Under a shuttle's nose, a dark panel fills the cut-out in the painted shell and closes the body down to sill height, 210 mm above the road. It is bonded to the shell's inside face. On the centreline that face stands 1,460, 1,512 and 1,545 mm ahead of mid-length at heights of 180, 300 and 420 mm; from there to the sides it curves back 270, 285 and 295 mm: a bow of 33 to 35 mm across the middle, and the rest round the corners, over the outer 230 mm of each side. The sides stand 695, 702 and 708 mm from the centreline, plus a swell of 14, 26 and 35 mm at the axle, 910 mm from mid-length, which fades over about 1,100 mm ahead of it. The shell ends at 248 mm, and its cut-out rises to 412 mm. A support for the shell starts at 442 mm. Two lamp bodies, 70 mm in diameter, pass forward at ±605 mm and 390 mm high. Ten a year, in rain and stones.

The panel follows a surface curved in two directions, which sheet bending can't make. Ten a year don't pay for an injection mould, so I thermoform it from ABS, 4 mm thick, on a simple tool, then trim and paint it black.

Its outer face is drawn right on the shell's inside face, which leaves no room for the adhesive. Before the tool is made, the panel's surface must be offset 2 mm inward all over, so that the bond gap is an even 2 mm. The top edge is at 438 mm: 26 mm above the cut-out for bonding, and 4 mm below the shell's support. The bottom edge is at 210 mm, which leaves a 38 mm dark band under the shell.

The sides stop 1,290 mm from mid-length. There the corner has already turned inward by 10° or more, so the whole panel draws off the tool forward without undercuts.

Two 72 mm holes are trimmed along the vehicle's length, the way the lamps go in, and leave 1 mm round each lamp body.

The model, in FreeCAD:

```python
"""Front valance."""

import math

import FreeCAD as App
import Part
from FreeCAD import Vector

AXLE_X = 910
SILL_Z = 210
SKIN = 4
SIDE_R, WAIST_Y, WAIST_Z = 11300, 718, 900  # each side is one shallow cylinder
EAVE_Z, EAVE_R = 1834, 128  # where the side rounds into the roof
ROOF_X = 1020  # seam between roof and corner pillars
BROW_Z, BROW_POWER, BROW_LEAN = 1000, 5.5, 0.025  # the ends above the belt: a leaning superellipse
TOP_REACH = 30  # depth of the end's curve in plan, at the roof
CROWN = 0.38  # the bow of the end face is at most this share of that depth
PILLOW = 150  # width over which a fender swells from its edge
SWELL_FADE = 1100  # beyond the axle it fades over this length, which is the draft of the end shells
END_ROWS = [  # z, half length, depth of the end's curve in plan, width of the corner, swell of the fenders
    (180, 1460, 270, 230, 14),
    (300, 1512, 285, 230, 26),
    (420, 1545, 295, 230, 35),
    (560, 1566, 300, 230, 38),
    (660, 1567, 295, 230, 36),
    (760, 1545, 265, 220, 27),
    (860, 1512, 205, 200, 13),
    (940, 1500, 175, 191, 2),
    (BROW_Z, 1498, 170, 190, 0),
]
WINDOW_X, WINDOW_TOP = 590, 1820
WINDOW_REAR = [(1250, WINDOW_TOP, 255), (1310, 1400, 900), (1270, 1005, 300)]
WINDOW_FOOT = (WINDOW_X, 835)
WINDOW_SLOPE = (WINDOW_REAR[-1][1] - WINDOW_FOOT[1]) / (WINDOW_REAR[-1][0] - WINDOW_X)
FENDER_KNEE = 470
FENDER_EDGE = [(505, 170), (442, 380, 300), (FENDER_KNEE, WINDOW_FOOT[1] - (WINDOW_X - FENDER_KNEE) * WINDOW_SLOPE, 400)]
VALANCE_X, VALANCE_TOP = 1290, 438
FOG_Y = 605
FOG_Z = 390
FOG_D = 88
X = Vector(1, 0, 0)
FAR = 2000


def trace(corners):
    """Lines through the corners, rounded where a corner has a radius."""
    points = [Vector(c[0], c[1], 0) for c in corners]
    edges = []
    start = points[0]
    for k in range(1, len(points) - 1):
        p, r = points[k], corners[k][2]
        back, on = (points[k - 1] - p).normalize(), (points[k + 1] - p).normalize()
        half = back.getAngle(on) / 2
        first = p + back * (r / math.tan(half))
        middle = p + (back + on).normalize() * (r / math.sin(half) - r)
        last = p + on * (r / math.tan(half))
        edges.append(Part.LineSegment(start, first).toShape())
        edges.append(Part.Arc(first, middle, last).toShape())
        start = last
    edges.append(Part.LineSegment(start, points[-1]).toShape())
    return Part.Wire(edges)


def side_y(z):
    """Half the width of the body's side at height z."""
    return WAIST_Y - SIDE_R + math.sqrt(SIDE_R ** 2 - (z - WAIST_Z) ** 2)


ROOF_Z = EAVE_Z - EAVE_R * (EAVE_Z - WAIST_Z) / SIDE_R + EAVE_R


def row_at(z):
    """The sizes of END_ROWS at any height, on a smooth curve through the rows."""
    rows = END_ROWS
    k = min(max(sum(r[0] <= z for r in rows) - 1, 0), len(rows) - 2)
    a, b = rows[k], rows[k + 1]
    before, after = rows[max(k - 1, 0)], rows[min(k + 2, len(rows) - 1)]
    h = b[0] - a[0]
    t = (z - a[0]) / h
    sizes = []
    for i in range(1, 5):
        p, q = (b[i] - before[i]) / (b[0] - before[0]), (after[i] - a[i]) / (after[0] - a[0]) * (after is not b)
        sizes.append((1 + 2 * t) * (1 - t) ** 2 * a[i] + t * (1 - t) ** 2 * h * p + t * t * (3 - 2 * t) * b[i] + t * t * (t - 1) * h * q)
    return sizes


fender_wire = trace([(532, 80), *FENDER_EDGE[1:], (1800, WINDOW_FOOT[1] + (1800 - WINDOW_X) * WINDOW_SLOPE)])
fender_edge = [(p.x, p.y) for p in fender_wire.discretize(Number=241)]


def swell(x, z):
    """0 at a fender's edge, rising like a pillow to 1."""
    edge = fender_edge
    k = min(range(len(edge) - 1), key=lambda i: (edge[i][0] + edge[i + 1][0] - 2 * x) ** 2 + (edge[i][1] + edge[i + 1][1] - 2 * z) ** 2)
    (ax, az), (bx, bz) = edge[k], edge[k + 1]
    inside = ((x - ax) * (bz - az) - (z - az) * (bx - ax)) / math.hypot(bx - ax, bz - az) + 1
    return 1 - max(1 - inside / PILLOW, 0) ** 3 if inside > 0 else 0.6 * math.tanh(5 * inside / PILLOW)


def surface(z, turn, x0):
    """A point of the bond line. z: the height; turn: 0 at x0, 1 where the corner begins, 2 where it ends, 3 in the middle."""
    width = side_y(z)
    length, reach, corner, bulge = row_at(min(z, BROW_Z))
    start = length - reach
    if z > BROW_Z:
        full = math.sqrt(max(1 - ((z - BROW_Z) / (ROOF_Z - BROW_Z)) ** BROW_POWER, 0))
        start = ROOF_X + (start - BROW_LEAN * (z - BROW_Z) - ROOF_X) * full
        reach = TOP_REACH + (reach - TOP_REACH) * full
    bow = min(CROWN * reach, CROWN * END_ROWS[-1][2] + 0.1 * (reach - END_ROWS[-1][2]))
    if turn <= 1:
        x, y = x0 + (start - x0) * turn, width
    else:
        angle = math.radians(90 * min(turn - 1, 1))
        y = (width - corner) * min(3 - turn, 1) + corner * math.cos(angle)
        x = start + (reach - bow * (y / width) ** 2) * math.sin(angle)
    if bulge > 0:
        y *= 1 + bulge * swell(x, z) * (1 - (math.hypot(max(x - AXLE_X, 0), 100) - 100) / SWELL_FADE) / width
    return Vector(x, y, z)


def loft_body(out, runs, x0, side_steps):
    """One end of the body as a solid from x0 on, so far outside the bond line, lofted through level sections."""
    turns = [k / side_steps for k in range(side_steps)] + [1 + k / 12 for k in range(12)] + [2, 2.05, 2.1, 2.17, 2.25, 2.4, 2.6, 2.8, 3]
    spine = [surface(runs[len(runs) // 2], t, x0) for t in turns]
    steps = [(b - a).Length for a, b in zip(spine, spine[1:])]
    marks = [sum((steps + steps[::-1])[:k], 0.0) for k in range(2 * len(turns) - 1)]
    sections = []
    for run in runs:
        half = []
        for turn in turns:
            point = surface(run, turn, x0)
            along = surface(run, turn + 0.002, x0) - surface(run, turn - 0.002, x0)
            rising = surface(run + 1, turn, x0) - surface(run - 1, turn, x0)
            moved = point + rising.cross(along).normalize() * out
            half.append(Vector(moved.x if turn else x0, moved.y, point.z if run in (runs[0], runs[-1]) else moved.z))
        points = half + [Vector(p.x, -p.y, p.z) for p in half[-2::-1]]
        curve = Part.BSplineCurve()
        curve.interpolate(Points=points, Parameters=marks)
        sections.append(Part.Wire([curve.toShape(), Part.LineSegment(points[-1], points[0]).toShape()]))
    return Part.makeLoft(sections, True, False, False, 8)


LOWER_SECTIONS = (range(170, 1101, 30), 400, 30)


def lower_body(out):
    return loft_body(out, *LOWER_SECTIONS)


def panel(body, inner, outer, region):
    """What lies in the region between two surfaces of the body."""
    return body(outer).common(region).cut(body(inner))


FOG_HOLES = [Part.makeCylinder((FOG_D - 16) / 2, FAR, Vector(0, way * FOG_Y, FOG_Z), X) for way in (1, -1)]

region = Part.makeBox(FAR - VALANCE_X, 2 * FAR, VALANCE_TOP - SILL_Z, Vector(VALANCE_X, -FAR, SILL_Z))
valance = panel(lower_body, -SKIN, 0, region)

result = valance.cut(FOG_HOLES)
Part.show(result)
```
